A drone's outrunner motor needs a shaft to hold its turning bell in two ball bearings. The bell drives the propeller directly, so no drive torque passes through the shaft. Heights are in mm from the lower face of the lower bearing.

- Bearings: 4 bore, 9 outside, 4 wide, at 0 to 4 and 15 to 19. Their inner rings are 5.6 across.
- The bell's hub has a 4.00 bore from 20.5 to 24.7 and must be held at that height. Nothing may stand above it.
- A 0.5 shim lies under the lower bearing, and below that an E-clip for a 3.2 groove.
- Thrust pulls the bell upward with 12 N, at up to 7,100 rpm.
- The motor is open to rain.
- Yearly need: 18,000.

The shaft must locate the bell, run true and not rust. I turn it from 303 stainless bar, which cuts cleanly, in two set-ups.

The bearing journal is 4 mm. Above the upper bearing is a collar, 5.5 mm across and 1.5 mm high. It fills the space between bearing and bell and so sets the bell's height. It is smaller than the inner ring, so it can't rub on the bearing's shield.

The top 4.2 mm is 4.03 mm across, which gives a 0.03 mm press fit in the bell. It ends level with the hub.

Thrust goes from the bell into the shaft, down to the E-clip, and through the shim to the lower inner ring. At the 3.2 mm groove, 12 N on 8 mm² is only 1.5 MPa. The shaft runs on 1.35 mm below the groove to back the clip. Both ends have 0.3 mm chamfers to start the press fits.

The model, in CadQuery:

```python
"""Motor shaft. z = 0 lies 7 mm above the lower face of the lower bearing."""

import cadquery as cq

POD_DECK = 7
SHAFT_D = 4
BELL_BOSS_TOP = 17.7

BASE_TOP = 12
BELL_ROOF = 13.5
SHIM = (5, 0.5, 0.5)  # outside, wall, thickness: it keeps the clip off the standing bearing ring
CLIP_Z = -POD_DECK - SHIM[2]

r, clip = SHAFT_D / 2, CLIP_Z
shaft = (
    cq.Workplane("XZ")
    .polyline([
        (0, clip - 2), (r - 0.3, clip - 2), (r, clip - 1.7), (r, clip - 0.65),
        (1.6, clip - 0.65), (1.6, clip), (r, clip), (r, BASE_TOP),
        (2.75, BASE_TOP), (2.75, BELL_ROOF), (r + 0.015, BELL_ROOF),
        (r + 0.015, BELL_BOSS_TOP - 0.3), (r - 0.285, BELL_BOSS_TOP), (0, BELL_BOSS_TOP),
    ])
    .close()
    .revolve(360, (0, 0), (0, 1))
)

result = shaft
```
